Shaft and wheel of a model car follow two different standards. This piece joins them. The datum is the gear case's outer face, on the shaft's axis.

- Shaft: 5.4 mm with two flats 3.7 mm apart, from 0.8 mm to its tip at 9.0 mm. Over that length, round and flats narrow by 0.6 degrees a side toward the tip. The tip has a pilot hole for a 1.7 mm screw.
- Wheel: a hexagonal socket, 6.8 mm across flats at its mouth, narrowing by 0.6 degrees a side. The mouth is at 10.4 mm and the floor at 21.2 mm.
- The screw comes through the socket's floor from outside and must clamp wheel, adapter and shaft together without play.
- The case stands still; the adapter turns and must not rub on it.
- Peak torque is 0.05 N m. The wheel puts 3.3 N sideways at 25.2 mm.
- The piece must pull off by hand once the screw is out. Make 80,000 a year.

The piece is a round body with a flatted pocket at one end and a hexagon at the other, moulded in polypropylene and parted at the shoulder between them.

The body is 8.4 mm across and starts 0.5 mm off the case. Its pocket is 0.1 mm larger than the shaft and ends exactly at the shaft's tip. At peak torque each flat takes about 19 N on half its width, an average of 1.2 MPa, which polypropylene stands.

The hexagon is 6.7 mm across flats and 11 mm long, with the socket's taper. It reaches the socket's floor at 21.2 mm, while the shoulder stays 0.2 mm short of the wheel. So the screw clamps floor, hexagon and shaft tip in one solid line, and nothing else touches first. A 1.9 mm hole lets the screw pass freely.

Bending is mild: 3.3 x 15 = 50 N mm at the hexagon's root gives under 2 MPa.

The model, in OpenSCAD:

```openscad
// Wheel adapter.

$fn = 96;
eps = 0.01;

BORE_DRAFT = 0.6;

// TT double-flat shaft
SHAFT_D = 5.4;
SHAFT_AF = 3.7;
SHAFT_TIP = 18.4;
SHAFT_FLAT_L = 8.2;
FLATS_Z = SHAFT_TIP - SHAFT_FLAT_L;
LOCATING = 0.1;

// hexagon of the usual mecanum hub
ADAPTER_D = 8.4;
ADAPTER_Z = 9.9;
HEX_AF = 6.8;
HEX_L = 11;
HEX_CHAMFER = 0.5;

HUB_Z = 14.8;
HUB_HOLE_D = 1.9;
HUB_GAP = 0.2;
MOTOR_Y = 46.4;
WHEEL_Y = 81;

ADAPTER_SHOULDER = WHEEL_Y - MOTOR_Y - HUB_Z - HUB_GAP;

function lean(depth) = depth * tan(BORE_DRAFT);

// A solid of revolution through the points [radius, height].
module turned(outline) {
    rotate_extrude() polygon(outline);
}

// A moulded hole along z: d across at its tip, drafted from there to its root.
module core_pin(d, tip, root) {
    translate([0, 0, tip - eps])
        cylinder(h = root - tip + 2 * eps,
                 r1 = d / 2 - lean(eps),
                 r2 = d / 2 + lean(root - tip + eps));
}

// A circle with two flats square to y, drafted inwards over its height.
module flatted(d, across, h) {
    intersection() {
        cylinder(h = h, r1 = d / 2, r2 = d / 2 - lean(h));
        rotate([90, 0, 90])
            linear_extrude(2 * d, center = true)
                polygon([
                    [-across / 2, 0],
                    [across / 2, 0],
                    [across / 2 - lean(h), h],
                    [-across / 2 + lean(h), h]
                ]);
    }
}

// A drafted hexagon, af across its flats at z = 0, with its top edges chamfered.
module hexagon(af, h, c) {
    knee = h - c * cos(BORE_DRAFT);
    hull() {
        translate([0, 0, -eps])
            cylinder(h = knee + eps,
                     r1 = (af / 2 + lean(eps)) / cos(30),
                     r2 = (af / 2 - lean(knee)) / cos(30), $fn = 6);
        translate([0, 0, knee])
            cylinder(h = h - knee,
                     r1 = (af / 2 - lean(knee)) / cos(30),
                     r2 = (af / 2 - lean(h) - c) / cos(30), $fn = 6);
    }
}

// From the shaft's flats to the hub's hexagon. z = 0 is the gear case's middle plane, 9.4 mm inside its outer face.
module wheel_adapter() {
    r = ADAPTER_D / 2;
    difference() {
        union() {
            turned([
                [0, ADAPTER_Z],
                [r - 0.5, ADAPTER_Z],
                [r - 0.15, ADAPTER_Z + 0.4],
                [r, ADAPTER_SHOULDER],
                [0, ADAPTER_SHOULDER]
            ]);
            translate([0, 0, ADAPTER_SHOULDER])
                hexagon(HEX_AF - LOCATING, HEX_L, HEX_CHAMFER);
        }
        translate([0, 0, FLATS_Z])
            flatted(SHAFT_D + LOCATING, SHAFT_AF + LOCATING, SHAFT_FLAT_L);
        turned([
            [0, ADAPTER_Z - eps],
            [SHAFT_D / 2 + 0.4, ADAPTER_Z - eps],
            [SHAFT_D / 2 + 0.4, ADAPTER_Z],
            [SHAFT_D / 2 + 0.15, FLATS_Z + 0.2],
            [SHAFT_AF / 2 - 0.1, FLATS_Z + 0.8],
            [0, FLATS_Z + 0.8]
        ]);
        core_pin(HUB_HOLE_D, SHAFT_TIP, ADAPTER_SHOULDER + HEX_L);
    }
}

wheel_adapter();
```
